- Hangs from a centrifuge's lid and is caught by the lock's hook.
- Datum: the hook's pivot, lid shut; x right, y rearward, z up.
- Hook: 2.5 mm thick, centred on y = 0. Its bearing face, at z = 39.1, reaches from the right to x = -1.4, and its nose to x = -2. Swinging 6 degrees moves it 4.1 mm right and must free the lid. On closing, the striker pushes the hook aside by its sloped nose.
- Switch: a lever around x = 0 must be held down at z = 34.
- Foot plate under the lid: 3 mm thick, underside at z = 66, with a through slot 3.2 mm in x and 8.2 mm in y, centred on the datum.
- Deck opening, z = 54 to 59: x = ±3.5, y = -8.6 to 10.
- Load: 55 N from a pull at the handle, plus an estimated 40 N from the lid's gasket.
- Wiped with 70% ethanol. 2,000 a year.

A flat plate with an eye does the whole job, so the striker is laser-cut from 3 mm mild steel without a bend. It is welded into its foot and then zinc-plated.

The plate stands across the hook's path, centred on x = 0. The hook reaches 3.5 mm over it, past its full thickness, and its 4.1 mm of release leaves 0.6 mm to spare. A 4 mm plate would leave only 0.1 mm.

The eye is 7 mm wide, which gives the hook 2.25 mm a side, and 17 mm high. The bar below it is 5 mm high. Its upper edge lies 0.1 mm under the hook, and its lower edge holds the switch down. At 95 N it bends with 95 x 7 / 4 = 166 N mm, which is 166 / 12.5 = 13 MPa, far below the steel's 235.

The plate is 14 mm wide to pass the deck. An 8 mm tenon enters the foot's slot and ends 0.3 mm below its upper face, so that nothing stands proud against the lid.

The part in CadQuery (millimetres):

```python
"""Striker. It hangs midway between its foot's screws, so that a pull doesn't pry on them.
The origin is the centrifuge's, on the rotor's axis at bench height; the hook's pivot, the brief's datum, lies at (0, LOCK_Y, PIVOT_Z)."""

import cadquery as cq

LINER = 213
LOCK_Y = -142
PIVOT_Z = 143
CATCH = 39
STRIKER_TIP = 34
STRIKER = 3
STRIKER_W = 14
TENON_W = 8
SHIM, SHIMS = 0.5, 2  # none to four under each screw set the lock's height, with the lid open
STRIKER_FOOT = LINER - SHIMS * SHIM - STRIKER

blade = (
    cq.Workplane("YZ", origin=(0, LOCK_Y, PIVOT_Z + STRIKER_TIP))
    .rect(STRIKER_W, STRIKER_FOOT - PIVOT_Z - STRIKER_TIP, centered=(True, False))
    .extrude(STRIKER / 2, both=True)
    .edges("|X and <Z")
    .fillet(1)
)
tenon = (
    cq.Workplane("YZ", origin=(0, LOCK_Y, STRIKER_FOOT))
    .rect(TENON_W, STRIKER - 0.3, centered=(True, False))
    .extrude(STRIKER / 2, both=True)
)
eye = (
    cq.Workplane("YZ", origin=(0, LOCK_Y, PIVOT_Z + CATCH))
    .rect(7, 17, centered=(True, False))
    .extrude(STRIKER, both=True)
    .edges("|X")
    .fillet(1)
)
striker = blade.union(tenon).cut(eye)

result = striker
```
